Thirty times a year we need the top cover of an exoskeleton's back, which houses a fan-cooled computer. Measure up from the seam with the rear shell below, and sideways from the middle. At the seam the shell is 268 mm wide and about 75 mm deep, with its rear face leaning slightly backward; in front, the hood ends at the rim of a backrest that leans back and tops out at 113 mm. A mounting plate inside has M4 threads 64 mm up, 62 mm to each side, close to the rear face. Two of the backrest's screws, with Ø9 heads, go through the same plate from behind once the hood is on, 66 mm up and 36 mm to each side. Two hoist eyes with Ø20 collars stand 71 mm up and 111 mm to each side, and point outward, 36° above level; their load goes into the frame. The fan's open ring is 1,260 mm², and its warm air must leave here. The hood itself sees only handling.

The hood carries no load, so it can be a thin skin: PA12, 2.5 mm thick, printed from powder and painted. At this volume a mould has no place, and printing also makes the screw seats and vents in the same step.

It continues the shell's outline with a 0.3 mm gap at the seam, and ends 0.5 mm behind the backrest's rim. The upper corners have a radius of 92 mm. Each hoist eye then comes out almost square to the surface, through a Ø22 hole that clears its collar by 1 mm all round. The hoist's pull can't reach the nylon.

Eight slots on each side, 4 mm wide, let the air out through the rear face. Together they open about 2,400 mm², nearly twice the fan's ring. The mounting plate stands close in front of many of them, so the airflow is to be tested.

Only two M4 screws hold the hood. Their heads sit in sunk seats with 3 mm of nylon under them, against the mounting plate. Between them, two Ø10.1 holes let in the backrest's screws and their driver.

The model, in FreeCAD:

```python
"""Back hood. The seam lies at z = 452 and the middle at y = 0; the rear face looks toward -x."""

import math
import FreeCAD as App
import Part
from FreeCAD import Vector

WALL = 2.5  # printed covers
BACK_ORIGIN, BACK_LEAN = Vector(-186, 0, 76), 11.5
BACK_HALF = 134
BACK_TOP = 565
BACK_CORNER = 92
BACK_CREST = [(-98, -90), (-96, -10), (-93, 70), (-94, 150), (-107, 230), (-133, 310), (-163, 390), (-193, 470), (-219, 540), (-234, 580)]
BACK_REAR = [(-210, 120), (-249, 293), (-279, 452), (-294, 580)]
BACK_RIM = 17
BACKREST_POSTS = [(36, 452)]
HOOD_SEAM = 452
HUMP_TOP = 128
BACK_PLATE_T = 4
X = Vector(1, 0, 0)

TILT = App.Placement(BACK_ORIGIN, App.Rotation(Vector(0, 1, 0), -BACK_LEAN))

HOOD_SCREWS = [Vector(-BACK_PLATE_T - 3, y, 450) for y in (-62, 62)]  # ISO7380 M4x8
BACKREST_SCREWS = [Vector(-BACK_PLATE_T, s * y, z) for y, z in BACKREST_POSTS for s in (1, -1)]  # TAPPING 4.8x16


def bore(places, r, start, end, head=-X):
    """Cylinders at places in the leaning frame of the back, from start to end along head."""
    axis = TILT.Rotation.multVec(head)
    return [Part.makeCylinder(r, end - start, TILT.multVec(p) + axis * start, axis) for p in places]


def slot(a, b, z, w):
    """A slot along y between the centres a and b of its ends, cut through the rear wall."""
    a, b = min(a, b), max(a, b)
    r, x = w / 2, -320
    wire = Part.Wire([
        Part.LineSegment(Vector(x, a, z - r), Vector(x, b, z - r)).toShape(),
        Part.Arc(Vector(x, b, z - r), Vector(x, b + r, z), Vector(x, b, z + r)).toShape(),
        Part.LineSegment(Vector(x, b, z + r), Vector(x, a, z + r)).toShape(),
        Part.Arc(Vector(x, a, z + r), Vector(x, a - r, z), Vector(x, a, z - r)).toShape(),
    ])
    return Part.Face(wire).extrude(Vector(50, 0, 0))


def side_body(curve, shift, far):
    """All that lies between a curve of the side view and x = far."""
    spots = [Vector(x + shift, -200, z) for x, z in curve]
    spline = Part.BSplineCurve()
    spline.interpolate(spots)
    rest = Part.makePolygon([spots[-1], Vector(far, -200, spots[-1].z), Vector(far, -200, spots[0].z), spots[0]])
    return Part.Face(Part.Wire([spline.toShape()] + rest.Edges)).extrude(Vector(0, 400, 0))


def rear_body(less=0):
    w, top, r = BACK_HALF - less, BACK_TOP - less, BACK_CORNER - less
    x, y, z, m = -320, w - r, top - r, r * math.sqrt(0.5)
    wire = Part.Wire([
        Part.LineSegment(Vector(x, -w, HUMP_TOP), Vector(x, w, HUMP_TOP)).toShape(),
        Part.LineSegment(Vector(x, w, HUMP_TOP), Vector(x, w, z)).toShape(),
        Part.Arc(Vector(x, w, z), Vector(x, y + m, z + m), Vector(x, y, top)).toShape(),
        Part.LineSegment(Vector(x, y, top), Vector(x, -y, top)).toShape(),
        Part.Arc(Vector(x, -y, top), Vector(x, -y - m, z + m), Vector(x, -w, z)).toShape(),
        Part.LineSegment(Vector(x, -w, z), Vector(x, -w, HUMP_TOP)).toShape(),
    ])
    body = Part.Face(wire).extrude(Vector(270, 0, 0))
    body = body.common(side_body(BACK_REAR, less, 0)).Solids[0]
    # the edges round the rear face, except the lowest
    rear = [e for e in body.Edges if e.CenterOfMass.x < -200 and e.CenterOfMass.z > HUMP_TOP + 1]
    return body.makeFillet(7 - less, rear)


def rear_skin():
    inside = rear_body(WALL).cut(bore(HOOD_SCREWS, 7, -3, 30))
    skin = rear_body().cut(inside)
    skin = skin.common(side_body(BACK_CREST, -BACK_RIM - 0.5, -400))
    skin = skin.cut(bore(HOOD_SCREWS, 4.25, 0, 30))
    skin = skin.cut(bore(HOOD_SCREWS, 2.25, -3.5, 30))
    return skin.cut(bore(BACKREST_SCREWS, 5.05, 0, 30))  # ways in to the screws of the backrest, which covers battery and boards


part = rear_skin()
part = part.common(Part.makeBox(800, 400, 600 - HOOD_SEAM - 0.3, Vector(-400, -200, HOOD_SEAM + 0.3)))

# tether points
lean = math.radians(36)
for s in (1, -1):
    part = part.cut(bore([Vector(18, s * 111, 453)], 11, 0, 12, Vector(0, s * math.cos(lean), math.sin(lean))))

part = part.cut([slot(s * 76, s * (172 - z / 8), z, 4) for s in (1, -1) for z in range(462, 520, 8)])  # vents

result = part
Part.show(result)
```
